Sprouts up to 45 mm across drop from an elevator on to a sloping chute, which must gather them on to a belt 250 mm wide. The elevator wanders 300 mm to either side, so the chute is wide at the top and narrow at the foot, and two walls close its tapering sides. The chute's floor is 3 mm mild steel and slopes at 32°. Measured up the slope from its foot, and sideways from its middle, it is 145 mm wide on each side up to 55 mm, and from there 445 mm wide on each side up to its top edge at 190 mm, where its corners are rounded to 15 mm. The walls meet only falling sprouts and rain. Twelve a year.

Each wall runs in a straight line from beside the belt to an upper corner of the chute. It starts 130 from the middle, 5 outside the belt's edge, and ends 435 out, 10 inside the floor's straight edge. The floor's rounded corner comes within about 3 of the wall's end, which still leaves room for a small weld. That line is √(125² + 305²) = 330 long.

The wall is 60 high, more than the largest sprout, so sprouts that roll down along it stay in.

It is a plain rectangle of 3 mm S235, the same metal and thickness as the floor, so the two weld together without burning through the thinner one. It has no folds or holes, and one shape serves both sides.

The chute is short for its width, so along the wall the fall is only about 12°. Round sprouts should roll at that, but wet leaves may hang there; this is to be tested. The wall is painted after welding.

The part in CadQuery (millimetres):

```python
"""Chute wall, drawn flat: x runs along it from its end beside the belt, y is its height and z its thickness."""

from math import dist
import cadquery as cq

DRUM_L = 250
DRUM_GAP = 20
INNER = DRUM_L + 2 * DRUM_GAP  # the width of the chute's narrow foot
SHIFT = 300
WALL_T = 3
INLET_CHUTE = (1475, 3025, 32, 190, 55)


def chute_edge(side):
    """From the neck of the inlet chute to an upper corner."""
    length, neck = INLET_CHUTE[3:]
    return (neck + 4, side * (DRUM_L / 2 + 5)), (length - 6, side * (INNER / 2 + SHIFT - 10))


thickness = WALL_T

result = cq.Workplane("XY").box(round(dist(*chute_edge(1))), 60, thickness, centered=False)
```
